We need the right flank of a toy robot's body, 100,000 a year. Datum: the output shaft's axis and the plate's outer face. R is rearward, F forward, U up.

- Front and rear covers meet it at F23 and R23, from 14 below to about 35 up. Each hangs through two windows, 5.1 high and 2.5 wide, 1.15 to 3.65 in, their upper edges at U30.1 and 4.2 below. The ledge behind each edge is 2.7 out. A small pip at U17 must click.
- Gearbox tubes end 7.5 in, with 4.65 mm pegs 3.2 long, at R17.7 and F17.7, both 6.3 below, and at R16.6 U24.4.
- Split chassis pins enter the lower two from outside and catch 2.2 in.
- Rocket pegs for 4 mm holes: R8.4 and F8.4, U10.3.
- Spare 4 mm holes: R13.8 and F13.8, U29.8; F16.6 U24.4.
- A 6 mm coupler turns here at 33 rpm, under 3 N.

Everything here plugs or hangs, so the plate is one ABS moulding with the fits built in. A 1.1 mm skin with a 3.6 mm rim gives stiffness for little plastic, and webs tie the upper bosses to the rim.

Three bosses, 7.5 mm long, meet the gearbox tubes. Each has a 4 mm hole from outside and a 4.7 mm seat from inside. The step between them lies 2.2 mm in, so in the two lower bosses it is also the ledge that the chassis pins catch on.

Four tabs reach through the covers' windows. Each ends in a toe 0.7 mm high: the cover goes on raised, then drops behind it. The rigid toes carry the cover, and a shallow notch takes the pip that keeps it down.

The coupler runs in a 6.15 mm bore, 3.6 mm long. At 3 N the pressure is 3 / (6 x 3.6) = 0.14 MPa, so plain ABS will do.

The part in FreeCAD (millimetres):

```python
"""Right side plate."""

import math

import FreeCAD as App
import Part
from FreeCAD import Vector

THIN = 1.1  # flat skins and webs
DRAFT = 1
RIB_DRAFT = 0.5  # deep ribs, bores and cores
LEAD = 0.3  # lead-in of pegs and bores
GAP = 0.1  # between pieces that only pass each other
SLIP = 0.1  # on the diameter of what only locates
BARB = 0.3  # of catches on springy arms
HOLE = 4  # construction hole
HOLE_MOUTH = 0.5
HOLE_BOSS = 6.2
BODY_HALF = 23
BODY_FOOT, FRONT_TOP, REAR_TOP = -14, 34.7, 36
PLATE_T, PLATE_RIM, LONG_BOSS = THIN, 3.6, 7.5
PLATE_TOP = [(6, REAR_TOP), (0, 33.5), (-6.8, 37.5), (-10.4, 37.5), (-13.4, FRONT_TOP)]  # notch and hump
LOW_HOLE, ROCKET_HOLE, HIGH_HOLE, TOP_HOLE = (17.7, -6.3), (8.4, 10.3), (16.6, 24.4), (13.8, 29.8)
TIES = [LOW_HOLE, (-LOW_HOLE[0], LOW_HOLE[1]), HIGH_HOLE]
TIE_SEAT = 4.7
TIE_BOSS = 7
LEDGE = 2.2
SHAFT_HOLE = 6.6
TABS, TAB_H, TAB_X = (28.3, -6), 5, (19.4, 21.8)
TAB_L = 3.9
TOE, TOE_T, PIP_Z = 0.7, 1.15, 17  # the covers hang on the tabs' toes, and a pip keeps them down
BEARING_PLAY = 0.15
COUPLER_D = 6


def both(*spots):
    """Each spot and its mirror image across the y axis."""
    return [(side * x, y) for x, y in spots for side in (-1, 1)]


def outline(points, z):
    """A closed wire through the points, level at z."""
    corners = [Vector(x, y, z) for x, y in points]
    return Part.makePolygon(corners + corners[:1])


def prism(points, z, height):
    return Part.Face(outline(points, z)).extrude(Vector(0, 0, height))


def inset(points, amount):
    """The corners of a counterclockwise polygon whose sides all move in by the amount."""
    moved = []
    for i, (x, y) in enumerate(points):
        before, after = points[i - 1], points[(i + 1) % len(points)]
        a = Vector(before[1] - y, x - before[0], 0).normalize()
        b = Vector(y - after[1], after[0] - x, 0).normalize()
        scale = amount / (1 + a.dot(b))
        moved.append((x + (a.x + b.x) * scale, y + (a.y + b.y) * scale))
    return moved


def rounds(spots, d, z0, z1, angle=0):
    """A round boss or hole at each spot, d across at z0."""
    height, way = abs(z1 - z0), Vector(0, 0, z1 - z0)
    if angle:
        end = d / 2 - height * math.tan(math.radians(angle))
        return [Part.makeCone(d / 2, end, height, Vector(x, y, z0), way) for x, y in spots]
    return [Part.makeCylinder(d / 2, height, Vector(x, y, z0), way) for x, y in spots]


def mouths(spots, d, z, way, size=LEAD):
    """Chamfers for holes that run from z up (way 1) or down (-1)."""
    return rounds(spots, d + 2 * size, z, z + way * size, 45)


MIDDLE = [(0, 0)]


def pip(play):
    """The section of the pip behind a cover: (up, how far it reaches past the cover's back)."""
    deep = BARB + SLIP / 2
    return [(-0.5 - play, -GAP), (-0.05 - play, deep + play), (0.05 + play, deep + play), (0.5 + play, -GAP)]


def side_plate():
    """The right plate: x along the robot, y up from the output shaft, z in from the outer face."""
    short = both(ROCKET_HOLE, TOP_HOLE) + [(-HIGH_HOLE[0], HIGH_HOLE[1])]

    # the outline steps from the hump to the rear top inside the round notch
    notch = Part.Circle(*[Vector(x, y, 0) for x, y in PLATE_TOP[:3]])
    notch_spot, notch_d = [(notch.Center.x, notch.Center.y)], 2 * notch.Radius
    shape = [(0, PLATE_TOP[2][1])] + PLATE_TOP[3:] + [
        (-BODY_HALF, FRONT_TOP), (-BODY_HALF, BODY_FOOT), (BODY_HALF, BODY_FOOT), (BODY_HALF, REAR_TOP), (0, REAR_TOP)]
    narrowed = inset(shape, PLATE_RIM * math.tan(math.radians(DRAFT)))
    plate = Part.makeLoft([outline(shape, 0), outline(narrowed, PLATE_RIM)], True, True)
    plate = plate.cut(rounds(notch_spot, notch_d, 0, PLATE_RIM, -DRAFT))

    top = PLATE_T + PLATE_RIM
    kept = rounds(notch_spot, notch_d + 2 * THIN, PLATE_T, top)
    kept += rounds(short, HOLE_BOSS, PLATE_T, top)
    kept += rounds(MIDDLE, SHAFT_HOLE + 2 * THIN, PLATE_T, top)
    for side in (-1, 1):
        inner, outer = side * (BODY_HALF - THIN - 0.4), side * BODY_HALF
        kept.append(prism([(inner, PIP_Z - 1.5), (outer, PIP_Z - 1.5), (outer, PIP_Z + 1.5), (inner, PIP_Z + 1.5)], PLATE_T, PLATE_RIM))
    for side in (-1, 1):  # webs tie the upper bosses to each other and to the rim
        web = [(side * 11.2, REAR_TOP), (side * 11.2, TOP_HOLE[1]), (side * 14, HIGH_HOLE[1]), (side * 18.6, HIGH_HOLE[1] + 1), (side * 16.2, TOP_HOLE[1]), (side * 16.2, REAR_TOP)]
        kept.append(prism(web, PLATE_T, PLATE_RIM))
    plate = plate.cut(prism(inset(shape, THIN), PLATE_T, PLATE_RIM).cut(kept))

    added = rounds(TIES, TIE_BOSS, LONG_BOSS, PLATE_T, -0.7)
    # tabs that reach through the covers
    half, end = TAB_H / 2, BODY_HALF + TAB_L
    tab = [(BODY_HALF - 1, -half), (end - 0.5, -half), (end, LEAD - half), (end, half - LEAD), (end - LEAD, half), (end - TOE_T, half), (end - TOE_T, half - TOE), (BODY_HALF - 1, half - TOE)]
    for side in (-1, 1):
        for z in TABS:
            added.append(prism([(side * y, z + up) for y, up in tab], BODY_HALF - TAB_X[1], TAB_X[1] - TAB_X[0]))
    plate = plate.fuse(added).removeSplitter()

    holes = rounds(short, HOLE, HOLE_MOUTH, PLATE_RIM)
    holes += rounds(TIES, HOLE, HOLE_MOUTH, LEDGE)
    holes += rounds(TIES, TIE_SEAT, LEDGE, LONG_BOSS, -RIB_DRAFT)  # a pin's barbs from outside, a tie's peg from inside
    holes += mouths(short + TIES, HOLE, 0, 1, HOLE_MOUTH)
    holes += mouths(short, HOLE, PLATE_RIM, -1, HOLE_MOUTH)
    for side in (-1, 1):  # a notch for each cover's pip
        section = [(side * (BODY_HALF - deep), PIP_Z + up) for up, deep in pip(SLIP / 2)]
        holes.append(prism(section, BODY_HALF - TAB_X[1], PLATE_RIM))
    return plate.cut(holes)


plate = side_plate()
plate = plate.cut(rounds(MIDDLE, COUPLER_D + BEARING_PLAY, PLATE_RIM, 0, RIB_DRAFT))  # the output shaft's second bearing
plate = plate.cut(mouths(MIDDLE, COUPLER_D + BEARING_PLAY, PLATE_RIM, -1))

result = plate.removeSplitter()
Part.show(result)
```
